A bar across the top of a rover's hull makes the left and right suspension arms swing opposite ways. Please design that bar.

It turns ±11° on an upright 4 mm sleeve, resting on a 7 mm round pad; the screw's head sits 4.4 mm above the pad. From that axis, a link is pinned to each end 54.5 mm out, by an upright M3 screw through jaws 5.2 mm apart. The jaws are centred 2.2 mm above the pad. As the suspension moves, the links tilt up to 4° from level, and the joint must allow it.

When someone leans on the hull, each link pushes its end with 8 N, both in the same direction along the rover. It lives in dry sand and in a van at 50 °C. Fifty are needed each year.

Bending at the pivot governs: 8 x 54.5 = 436 N·mm. The bar is 7 mm wide and 4 mm thick. The 4.1 mm pivot bore leaves two strips with a section modulus of 25 mm³ together, so the stress is 17 MPa. PETG carries about 45 MPa along its layers, so the bar is printed flat and solid, and it keeps its stiffness at 50 °C.

The 4 mm thickness leaves 0.4 mm in all between pad and screw head, and 0.6 mm above and below in the links' jaws.

The end holes are drilled to 3.3 mm. On a 3 mm screw that is 0.3 mm of play over 4 mm of depth, which lets the link tilt atan(0.3/4) = 4.3° and saves a ball joint. The pivot bore is reamed, because slack there would show as pitch of the hull. The play in the end holes shows in the same way, and at 0.3 mm it is three times the pivot's 0.1 mm: that is the price of doing without a ball joint. The ends are round about their pins.

The model, in CadQuery:

```python
"""Differential bar. The origin is on the pivot's axis at mid-thickness, 2.2 mm above the pad; y runs along the bar and z is up."""

import cadquery as cq

LEAD_IN, BORE_LEAD_IN = 0.3, 0.5
WASHER_T = 0.8
PIVOT_BORE = 4.1
END_PLAY = 0.2  # what the sleeve's length leaves at each face of the piece that swings
BODY_W = 90
GAP = WASHER_T + END_PLAY
BEAM = 10  # square section
ROCKER_Y = BODY_W / 2 + GAP  # its inner face
HORN_T = 4
LINK_Y = ROCKER_Y + BEAM - HORN_T / 2
BAR_HALF, BAR_W, BAR_T = LINK_Y + 0.5, 7, 4
BAR_END_BORE = 3.3  # wide enough for the link to tilt 4 degrees

bar = (
    cq.Workplane("XY")
    .slot2D(2 * BAR_HALF + BAR_W, BAR_W, 90)
    .extrude(BAR_T / 2, both=True)
    .faces("<Z or >Z")
    .edges()
    .chamfer(LEAD_IN)
    .faces(">Z")
    .workplane(origin=(0, 0, 0))
    .pushPoints([(0, -BAR_HALF), (0, BAR_HALF)])
    .cskHole(BAR_END_BORE, BAR_END_BORE + 2 * BORE_LEAD_IN, 90)
    .faces("<Z")
    .workplane(origin=(0, 0, 0))
    .cskHole(PIVOT_BORE, PIVOT_BORE + 2 * BORE_LEAD_IN, 90)
)

result = bar
```
